A plank shelf in an outdoor play counter has to hold a child who steps on it with 500 N, and three of these pieces run lengthwise beneath it: one under each of two 2 mm seams and one under the open rear edge. Each fits between faces 662 mm apart, on rails or on legs; from the middle of its upper face, two 5 mm screws arrive at each end 14 mm down, 9 mm either side of the centreline. The next shelf lies 168 mm below that face and must take boxes 110 mm tall, and 600 pieces are wanted a year.

Boxes on the lower shelf leave 58 mm at most for this piece. I use a pine batten 42 mm wide and 28 mm deep, which keeps 140 mm clear.

The worst case is the whole step on one bearer at mid-span: 500 × 662 / 4 / 5,488 = 15 MPa, with about 4 mm of sag. A 42 mm deep piece would be stiffer, but three of them would add about 0.6 kg and take 14 mm from the shelf below.

The width serves the seams. Centred under a 2 mm gap, 42 mm gives each plank a 20 mm ledge.

The screws enter at half the depth, so the pilots have equal wood above and below. They are 3.3 mm wide and run 39 mm into the end grain. The batten is sawn from planed stock, drilled in a jig and varnished, with 3 mm eased edges.

CAD program (FreeCAD, mm):

```python
"""Shelf bearer."""

import FreeCAD as App
import Part
from FreeCAD import Vector

WIDTH = 770
BOARD_T = 12
BAR, BAR_R = 42, 3  # planed square for legs and rails
BEARER_H = 28  # planed batten under the middle shelf
LEG_X = WIDTH / 2 - BOARD_T - BAR / 2
LONG_RAIL_L = 2 * LEG_X - BAR
RAIL_PILOT_D = 3.3
RAIL_PILOT_L = 39
BOTH = (-1, 1)
PAIR = 9
BEARER_JOINT = [(s * PAIR, BEARER_H / 2) for s in BOTH]

bar = Part.makeBox(
    LONG_RAIL_L, BAR, BEARER_H, Vector(-LONG_RAIL_L / 2, -BAR / 2, -BEARER_H)
)
long_edges = [e for e in bar.Edges if abs(e.tangentAt(e.FirstParameter).x) > 0.99]
result = bar.makeFillet(BAR_R, long_edges)

for s in BOTH:
    pilots = [
        Part.makeCylinder(
            RAIL_PILOT_D / 2,
            RAIL_PILOT_L,
            Vector(s * LONG_RAIL_L / 2, y, -depth),
            Vector(-s, 0, 0),
        )
        for y, depth in BEARER_JOINT
    ]
    result = result.cut(pilots)

Part.show(result)
```
